Needed: 10,000 rods a year for a miniature air cylinder. The rod carries the user's tip in front and the piston behind. Datum: its front end; sizes in mm.

- Front: M2 male thread for the tip and two nuts, which sit between 3.6 and 6.6.
- Guide: brass bore of 2.0, from 7.0 to 14.9 with the rod in, and 5.25 further back with it out.
- Rubber seal: works between 21.7 and 28.6. The rod is put through it from the front, rear end first.
- Piston: a stack 5.8 long with a 1.4 hole, its front face at 37.5, to be held for life. Behind the stack there is a recess 3 across and 0.6 deep.
- Load 3 N along the rod, 8.8 N of air push at most, and a blow of 80 N at the outer stop, which pulls the rod out of the piston.
- Wiped down damp; 5 million strokes.

The seal wants a hard, fine, rust-free surface, and the piston's hold wants a metal that can be riveted. 304 stainless gives both. Drawn bar is ground to 1.96 mm right through, which leaves 0.04 mm of play in the guide, then stepped at one end and threaded at the other.

The M2 thread has 6 mm at full diameter between its chamfers, followed by a relief 1.5 mm across. The full rod starts at 7.8 mm, so with the rod in it uses 7.1 mm of the guide.

At 37.5 mm a shoulder meets the piston. The stem behind it is 1.36 mm across, and its end is riveted over the stack to a head 2 mm across and 0.4 mm high, which fits the recess. A nut there would need more depth than 0.6 mm. The outward blow gives 80 / 1.45 = 55 MPa in the stem and 80 / 1.6 = 50 MPa under the head.

The shoulder's edge is broken by 0.05 mm, because it passes through the rubber seal at assembly.

The part in CadQuery (millimetres):

```python
"""Piston rod. Origin in the tip. The stem is drawn as riveted."""

import cadquery as cq

ROD_D = 2
STROKE = 5
OVERTRAVEL = 0.25  # outward; puts the travel in the middle of its 5 to 5.5
RUNNING_PLAY = 0.04  # on the diameter, off the shaft
EDGE = 0.1  # broken edges
HEX_L = 3
BLOCK_L = 12
SPIGOT_L = 4.25  # its end stops the piston
STEM_HOLE_D = 1.4  # in spool and washers
HUB_L = 1.6
LAND_L = 1
SPOOL_L = 2 * HUB_L + LAND_L
PISTON_WASHER_T = 0.8
PISTON_L = SPOOL_L + 2 * PISTON_WASHER_T
ROD_OUT = 13  # from the cylinder's mounting face to the rod's tip, retracted
ROD_THREAD_L = 6  # M2, drawn at its nominal 2; cut on the ground 1.96
ROD_CHAMFER = 0.25
ROD_THREAD_END = ROD_THREAD_L + 2 * ROD_CHAMFER
ROD_RELIEF_D, ROD_RELIEF_END, ROD_CONE_END = ROD_D - 2 * ROD_CHAMFER, 7.1, 7.8
ROD_L = STROKE + ROD_OUT + HEX_L + BLOCK_L + SPIGOT_L + OVERTRAVEL  # tip to piston
SHOULDER_EDGE = 0.05  # broken, since it passes through the rod seal
RIVET_D, RIVET_H = 2, 0.4  # the stem's end, orbit-riveted over the rear washer


def section(outline):
    """The half section between an outline and the axis."""
    return (
        cq.Workplane("XY")
        .polyline([(outline[0][0], 0), *outline, (outline[-1][0], 0)])
        .close()
    )


def rod_outline():
    """From the rod's tip to the root of its stem."""
    thread, relief = ROD_D / 2, ROD_RELIEF_D / 2
    rod, stem = (ROD_D - RUNNING_PLAY) / 2, (STEM_HOLE_D - RUNNING_PLAY) / 2
    return [
        (0, relief), (ROD_CHAMFER, thread), (ROD_THREAD_END - ROD_CHAMFER, thread),
        (ROD_THREAD_END, relief), (ROD_RELIEF_END, relief), (ROD_CONE_END, rod),
        (ROD_L - SHOULDER_EDGE, rod), (ROD_L, rod - SHOULDER_EDGE), (ROD_L, stem),
    ]


stem, head, stem_end = (STEM_HOLE_D - RUNNING_PLAY) / 2, RIVET_D / 2, ROD_L + PISTON_L
piston_rod = section([
    *rod_outline(), (stem_end, stem), (stem_end, head),
    (stem_end + RIVET_H - EDGE, head), (stem_end + RIVET_H, head - EDGE),
]).revolve(360, (0, 0, 0), (1, 0, 0))

result = piston_rod
```
